Design the deck of a small wooden toy car, 20,000 a year. The datum is its top face, on the centre line over the rear axle; x runs forward, y left.

- Two upright frames pass lugs of 12 × 2.5 mm through it at x 0 and 72.5, y ±24. Their feet take 2 mm screws from below at x 9.5 and 63.
- Two motor plates have tenons of 7 × 2.5 mm at x 1.3 and 16.3, y −12.25 and 15.25, screwed from below through the tenons.
- A gear 29.3 mm across and 2.5 mm wide turns at x 0, y −18, its axis 6 mm down. It floats 0.35 mm each way. Its 5.5 mm hub turns under the deck.
- A battery holder, 65 × 33 mm, lies on the centre line from x 30.5 to 95.5, with M3 screws at x 46 and 83.
- The 37 mm wheels start 34.2 mm off centre, on axles at x 0 and 72.5.

The 120 g car hits walls nose first. The motor wants air from below.

Everything meets this piece in one plane, so a flat laser-cut plywood sheet does the job, and one cut sets all the positions. The gear hub limits the thickness: its top is 3.25 mm below the datum, and 2.5 mm of ply leaves 0.75 mm.

Mortises are 0.15 mm larger than their tenons in length and width, enough to assemble by hand. The gear slot is 29.5 × 4.5 mm. At the underside the gear's chord is 28.4 mm, so about 0.5 mm stays free at each end, and 0.65 mm at the sides at full float. An opening of 16 × 18 mm lets air reach the motor.

The deck is 57 mm wide beside the wheels, which leaves 5.7 mm to each. The nose runs on to x 113, well past the front tyres at x 91 and the holder at 95.5, so wood meets the wall first. Two windows lighten this bumper and leave a 6 mm rib on the centre line to carry the knock back into the deck.

CAD program (build123d, mm):

```python
"""Chassis. Its underside is at z 0 and its top face, the brief's datum, at z 2.5; DECK_Z, AXLE_Z and MOTOR_Z are heights above the floor."""

import math
from build123d import *

PLY = 2.5
WHEELBASE = 72.5
AXLES_X = (0, WHEELBASE)
WHEEL_D = 37
AXLE_Z = WHEEL_D / 2
DECK_Z = 24.5  # top of the chassis
FRAME_Y = 24  # middle of each side frame
SIDES = (-1, 1)  # right, left
TENON_W = 10
JOINT_PLAY = 0.15
SCREW_HOLE_D = 2.2
FOOT_SCREW_INSET = 9.5
FOOT_SCREWS_X = (FOOT_SCREW_INSET, WHEELBASE - FOOT_SCREW_INSET)
CHASSIS_Y, FLARE_Y = 28.5, 39
BUMPER = [(113, 4.5), (104.5, 23), (106.5, 26.5), (106.5, 31.5), (101.5, FLARE_Y), (92.5, FLARE_Y), (92.5, CHASSIS_Y)]
FLARE = [(51, CHASSIS_Y), (42, FLARE_Y), (20.5, FLARE_Y), (20.5, CHASSIS_Y)]
FIN = [(-21, CHASSIS_Y), (-21, FLARE_Y), (-25.5, FLARE_Y), (-31, CHASSIS_Y)]
TAIL_LOOP = [(-37.5, 25.5), (-37.5, 18.5), (-30.5, 14)]
TAIL_EDGE = [(-28, 9)]
BUMPER_WINDOW = [(102, 3), (109.5, 3), (103, 20), (100, 20), (100, 9)]
LOOP_WINDOW = [(-35, 24), (-35, 20), (-30.5, 17), (-28.5, 18), (-28.5, 25), (-31, 26)]
BUMPER_WINDOW_R = 1.5
CORNER_R = 0.6
GEAR_SLOT_L, GEAR_SLOT_W = 29.5, 4.5  # its rear end and the pinion nest the loose gear
MOTOR_VENT = (16, 18, 1.5)  # length, width and corner radius; air to the can
HOLDER_WINDOW = (28, 29, 3)  # length, width and corner radius; between the holder's screws
LUG_W = 12
MODULE = 0.5
GEAR_TEETH = 56
PINION_TEETH = 16
PINION_SHIFT = 0.3
CENTRE_PLAY = 0.1
PINION_W = 5
CENTRES = MODULE * ((GEAR_TEETH + PINION_TEETH) / 2 + PINION_SHIFT) + CENTRE_PLAY
CAN_L = 20
CAP_L = 5
SHAFT_L = 9.5
MOTOR_H = 10  # axis above the deck
MOTOR_FACE_Y = -11
MOTOR_Z = DECK_Z + MOTOR_H
MESH_ANGLE = math.degrees(math.asin((MOTOR_Z - AXLE_Z) / CENTRES))
MOTOR_X = CENTRES * math.cos(math.radians(MESH_ANGLE))
MOTOR_BACK_Y = MOTOR_FACE_Y + CAN_L + CAP_L
SHAFT_END_Y = MOTOR_FACE_Y - SHAFT_L
GEAR_Y = SHAFT_END_Y + PINION_W / 2  # the gear runs on the middle of the pinion
PLATE_TENON_X, PLATE_TENON_W = 7.5, 7
PLATES_Y = (MOTOR_FACE_Y - PLY / 2, MOTOR_BACK_Y + PLY / 2)  # both bear on the motor's ends
MOTOR_VENT_AT = (MOTOR_X, sum(PLATES_Y) / 2)
PLATE_TENONS = [(MOTOR_X + side * PLATE_TENON_X, y) for y in PLATES_Y for side in SIDES]
HOLDER_X = 64.5
HOLDER_HOLE_PITCH = 37
HOLDER_BOLTS_X = [HOLDER_X + side * HOLDER_HOLE_PITCH / 2 for side in SIDES]
BOLT_HOLE_D = 3.4


def both_halves(half):
    """A whole outline from its left half; points on the centre line stand once."""
    return half + [(x, -y) for x, y in reversed(half) if y]


def outline(points, radius=0):
    """A flat figure through the points, its corners rounded."""
    with BuildSketch() as figure:
        with BuildLine():
            Polyline(points, close=True)
        make_face()
        if radius:
            fillet(figure.vertices(), radius)
    return figure.sketch


def mortise(length=TENON_W):
    with BuildSketch() as hole:
        Rectangle(length + JOINT_PLAY, PLY + JOINT_PLAY)
    return hole.sketch


with BuildPart() as chassis:
    with BuildSketch():
        add(outline(both_halves(BUMPER + FLARE + FIN + TAIL_LOOP + TAIL_EDGE), CORNER_R))
        for window, radius in ((BUMPER_WINDOW, BUMPER_WINDOW_R), (LOOP_WINDOW, CORNER_R)):
            for side in SIDES:
                add(outline([(x, side * y) for x, y in window], radius), mode=Mode.SUBTRACT)
        with Locations(*[(x, side * FRAME_Y) for x in AXLES_X for side in SIDES]):  # for the axle lugs
            add(mortise(LUG_W), mode=Mode.SUBTRACT)
        with Locations(*PLATE_TENONS):  # for the motor plates
            add(mortise(PLATE_TENON_W), mode=Mode.SUBTRACT)
        with Locations((0, GEAR_Y)):
            Rectangle(GEAR_SLOT_L, GEAR_SLOT_W, mode=Mode.SUBTRACT)
        with Locations(MOTOR_VENT_AT):
            RectangleRounded(*MOTOR_VENT, mode=Mode.SUBTRACT)
        with Locations((HOLDER_X, 0)):
            RectangleRounded(*HOLDER_WINDOW, mode=Mode.SUBTRACT)
        with Locations(*[(x, side * FRAME_Y) for x in FOOT_SCREWS_X for side in SIDES]):
            Circle(SCREW_HOLE_D / 2, mode=Mode.SUBTRACT)
        with Locations(*[(x, 0) for x in HOLDER_BOLTS_X]):
            Circle(BOLT_HOLE_D / 2, mode=Mode.SUBTRACT)
    extrude(amount=PLY)

result = chassis.part
```
